- A soft layer between a battery's lid and the metal strap that holds it down in a rover.
- The lid is flat, 330 mm long under the strap. The strap is 3 mm aluminium, 40 mm wide, with 338 mm between its legs.
- The gap between lid and strap is 3.5 mm when the strap is screwed down. Battery heights vary a little.
- It must press all the time, so that the battery can't rattle, and stay with the strap when that is lifted off.
- Some acid vapour; heat and frost of a machine that lives outdoors.
- Forty a year.

The pad has to make up for differences in battery height, so it must start thicker than the gap. Closed-cell foam of 5 mm is squeezed to 3.5 mm, 30 %, near the strap's folds, which keeps it pressing and doesn't soak up acid.

It is as wide as the strap, 40 mm. At 300 mm long it ends 15 mm short of each end of the lid, so it stays clear of the strap's folds and still reaches close to them, where the strap is stiff. It presses mainly near its two ends: at about 0.03 N/mm² an even squeeze of 30 % would take 360 N, and that would bow the strap by over 5 mm, so the strap rises in the middle until the foam there is nearly slack. The corners are rounded to 3 mm, since square ones peel first. It is glued to the strap. A laser cuts it from sheet, so no die is needed.

CAD program (FreeCAD, mm):

```python
"""Strap pad."""

import FreeCAD as App
import Part
from FreeCAD import Vector

BATTERY = (172, 330, 215)
STRAP_W = 40
STRAP_PAD_T = 5


def rounded(length, width, radius, height):
    """A block centred on the origin in x and y, with its upright edges rounded."""
    block = Part.makeBox(length, width, height, Vector(-length / 2, -width / 2, 0))
    upright = [e for e in block.Edges if abs(e.CenterOfMass.z - height / 2) < 1e-6]
    return block.makeFillet(radius, upright)


def make_strap_pad():
    return rounded(STRAP_W, BATTERY[1] - 30, 3, STRAP_PAD_T)


result = make_strap_pad()
Part.show(result)
```
